Rear door for a 12U server cabinet, 3,000 a year. Warm air from the gear, 44 l/s, leaves through it, pushed only by the gear's own small fans. Fingers must stay out.

The opening is 561 mm high in a cabinet 600 mm wide. From the door's hinge edge and outer face, the pivot axis is 9 mm in and 9 mm back; brackets are welded inside at top and bottom. A cam lock with a 19 mm body, 16 mm over flats, sits 33 mm from the other edge and 34 mm above mid-height. An M4 press-in earth stud goes 17 mm from the hinge edge, near mid-height. The posts' faces are 24.5 mm behind the door's outer face, and push-on rubber buffers on the lock side's edge fill the gap.

Locked, it has to hold against a 200 N pull. We have no press for a tool as large as the door.

One sheet of 1.2 mm DC01 makes the whole door, 598 x 553 mm. The turret punches it with a cluster tool for the mesh; then it is folded and powder coated.

Holes of 6 mm keep fingers out. They are staggered in rows 5.1 mm apart, 10.2 mm along each row, which leaves 1.2 mm of metal between them, the thickness of the sheet. The field is 54% open: 2,688 holes x 28.3 mm² = 76,000 mm², so 44 l/s leaves at only 0.6 m/s.

The field covers about 429 x 327 mm. The solid border, 84 mm at the sides, carries lock, pivots and earth stud, and keeps the punched sheet flat.

Lips 20 mm deep on all four sides stiffen the door against bowing. They end 4.5 mm before the posts, which is the buffers' room. Both upright corners have a 9 mm radius; on the hinge side that centres the corner on the pivot, so it turns in place.

CAD program (CadQuery, mm):

```python
"""Rear door. The origin is the middle of its outer face; x runs up, y toward the lock's edge and z inward."""

import cadquery as cq

WIDTH = 600
HEIGHT = 734
CASTOR_H, BAND = 71, 51  # heights of the castors, and of the top and bottom frame
SILL, LINTEL = CASTOR_H + BAND, HEIGHT - BAND
MID = (SILL + LINTEL) / 2
DOOR_T = 1.2
STUD_D = 4
PLAY = 0.3
DOOR_W, DOOR_H, DOOR_D, DOOR_R, DOOR_GAP = WIDTH - 2, 553, 20, 9, 3
DOOR_Z = SILL + DOOR_GAP + DOOR_H / 2
MESH_D, MESH_PITCH, MESH = 6, 10.2, (42, 64)
REAR_LIP_L = DOOR_W - 50
DOOR_EARTH = (MID - DOOR_Z, 17)  # beside the pivots' axis
REAR_EARTH = (DOOR_EARTH[0], DOOR_EARTH[1] - DOOR_W / 2)
LOCK_X = 266
LOCK_Z = DOOR_Z + 34
REAR_LOCK = (LOCK_Z - DOOR_Z, LOCK_X)
LOCK_D = 19
LOCK_FLATS = 16


def trough(width, depth, length, radius):
    """A block along X with its two lower edges rounded."""
    return (
        cq.Workplane("XY")
        .box(length, width, depth, centered=(True, True, False))
        .edges("|X and <Z")
        .fillet(radius)
    )


def folded(width, depth, t, length, radius=None):
    """Sheet of thickness t folded to a channel along X; the inside radius is t unless an outside radius is given."""
    radius = radius or 2 * t
    inside = trough(width - 2 * t, depth, length, radius - t).translate((0, 0, t))
    return trough(width, depth, length, radius).cut(inside)


def perforate(sheet, points, d, t):
    """Cuts many round holes through the sheet at once."""
    pin = cq.Solid.makeCylinder(d / 2, 3 * t, cq.Vector(0, 0, -t))
    pins = cq.Workplane("XY").newObject([pin.moved(cq.Location(cq.Vector(*p))) for p in points])
    return sheet.cut(pins, clean=False)


def lock_hole(t, play=0, d=LOCK_D, flats=LOCK_FLATS):
    slab = cq.Workplane("XY").rect(flats + play, 2 * d).extrude(t)
    return cq.Workplane("XY").circle((d + play) / 2).extrude(t).intersect(slab)


x0, y0 = -(MESH[1] - 1) * MESH_PITCH / 4, -(MESH[0] - 0.5) * MESH_PITCH / 2
mesh = [(x0 + row * MESH_PITCH / 2, y0 + (i + row % 2 / 2) * MESH_PITCH, 0) for row in range(MESH[1]) for i in range(MESH[0])]

door = folded(DOOR_W, DOOR_D, DOOR_T, DOOR_H - 4 * DOOR_T, DOOR_R)
lips = folded(DOOR_H, DOOR_D, DOOR_T, REAR_LIP_L).rotate((0, 0, 0), (0, 0, 1), 90)
door = (
    door.union(lips)
    .cut(lock_hole(DOOR_T, PLAY).translate((*REAR_LOCK, 0)))
    .cut(cq.Workplane("XY").center(*REAR_EARTH).circle(STUD_D / 2).extrude(DOOR_T))
)

result = perforate(door, mesh, MESH_D, DOOR_T)
```
